Inside a pipe blaster's turning head, one stream of air and grit at 7 bar divides into two, and this replaceable part takes the wear there. Measured from the head's rear face, the head has a 21.5 mm bore, 49.5 deep, ending in a 118° drill cone. An R3/8 plug closes the front and may run in as far as 50.6 mm. A liner tube, 21.3 mm outside and 17.3 inside, ends 28 mm in; two opposite notches in its end, 6 wide and 3 deep, must be held from turning. Two 12.5 mm throats leave at 60° either side of forward from a point on the axis 35 mm in. Through them come 11.9 mm carbide inserts, ending 9.6 mm from that point. With inserts and plug out, the part must be driven out through the plug's hole. The yearly number is 120.

This is a sleeve that carries the liner on to the end of the bore. It has the liner's 21.3 and 17.3 mm diameters, so the stream meets no step. It seats on the drill's cone, bedded in sealant, and its 19 mm nose ends 50.25 mm in, clear of the deepest plug.

Two windows of 12.5 mm let the inserts through. From there the bore narrows as a funnel, flush with the inserts' ends, to a 10.5 mm pocket. The pocket fills with grit, so new grains strike old ones; the plug is its floor. The nose shields the plug's thread and gives a drift something to push on.

Two teeth, 5.7 mm wide, enter the liner's notches with 0.3 to spare.

I turn it from 42CrMo4, mill teeth and windows, then harden it to 54 HRC. Carbide would last longer, but these windows and teeth would be costly to make in it.

CAD program (build123d, mm):

```python
"""Splitter."""

from math import cos, hypot, radians, sin
from build123d import *

EDGE = 0.5  # the usual chamfer
LINER_D = 21.3
LINER_WALL = 2
NOTCH_W, NOTCH_DEPTH, NOTCH_PLAY = 6, 3, 0.3
CROSS_AT = 35
BRANCH_LENGTH = 33
BRANCH_ANGLE = 60
HEAD_BORE, HEAD_BORE_DEPTH = 21.5, 49.5  # its drill's point seats the splitter
THROAT_D = 12.5
SPLITTER_Z, SPLITTER_NOSE_D, POCKET_D, WINDOW_FROM = 28, 19, 10.5, 5  # the nose stands clear of the deepest ISO 7 plug
NOZZLE_SHANK = 12.4
INSERT_TAIL = 11
BOTTOM = (Align.CENTER, Align.CENTER, Align.MIN)
TOP = (Align.CENTER, Align.CENTER, Align.MAX)


def chamfered(corners):
    """The closed outline (diameter, z) through corners (diameter, z[, chamfer])."""
    points = []
    for before, (d, z, *cut), after in zip(corners[-1:] + corners[:-1], corners, corners[1:] + corners[:1]):
        if not cut:
            points.append((d, z))
            continue
        for to in (before, after):
            share = cut[0] / hypot((to[0] - d) / 2, to[1] - z)
            points.append((d + (to[0] - d) * share, z + (to[1] - z) * share))
    return points


def half_section(corners):
    """The sketch that a round piece is revolved from."""
    with BuildSketch(Plane.XZ) as section:
        with BuildLine():
            Polyline([(d / 2, z) for d, z in chamfered(corners)], close=True)
        make_face()
    return section.sketch


LINER_BORE = LINER_D - 2 * LINER_WALL
BRANCHES = [Location((0, 0, CROSS_AT), (0, side * BRANCH_ANGLE, 0)) for side in (1, -1)]


def on_seat(d):
    """The corner at that diameter on the cone that seats the splitter."""
    return d, HEAD_BORE_DEPTH + 0.3 * (HEAD_BORE - d)


def on_funnel(d):
    """The corner at that diameter on the splitter's funnel, which lies flush with the ends of both nozzle inserts."""
    insert_end = BRANCH_LENGTH - NOZZLE_SHANK - INSERT_TAIL
    return d, CROSS_AT + (insert_end - d / 2 * sin(radians(BRANCH_ANGLE))) / cos(radians(BRANCH_ANGLE))


TOOTH_W, TOOTH_Z, SPLITTER_END = NOTCH_W - NOTCH_PLAY, SPLITTER_Z - NOTCH_DEPTH + NOTCH_PLAY, on_seat(SPLITTER_NOSE_D)[1]
SPLITTER = [(POCKET_D, SPLITTER_END), on_seat(SPLITTER_NOSE_D), on_seat(LINER_D), (LINER_D, TOOTH_Z, EDGE), (LINER_BORE, TOOTH_Z),
            on_funnel(LINER_BORE), on_funnel(POCKET_D)]

with BuildPart() as part:
    revolve(half_section(SPLITTER), Axis.Z)
    with Locations([(side * (TOOTH_W + LINER_D) / 2, 0, SPLITTER_Z) for side in (1, -1)]):  # two teeth are left, for the liner's notches
        Box(LINER_D, 2 * LINER_D, NOTCH_DEPTH, align=TOP, mode=Mode.SUBTRACT)
    with Locations([branch * Pos(0, 0, WINDOW_FROM) for branch in BRANCHES]):
        Cylinder(THROAT_D / 2, LINER_D, align=BOTTOM, mode=Mode.SUBTRACT)

result = part.part
```
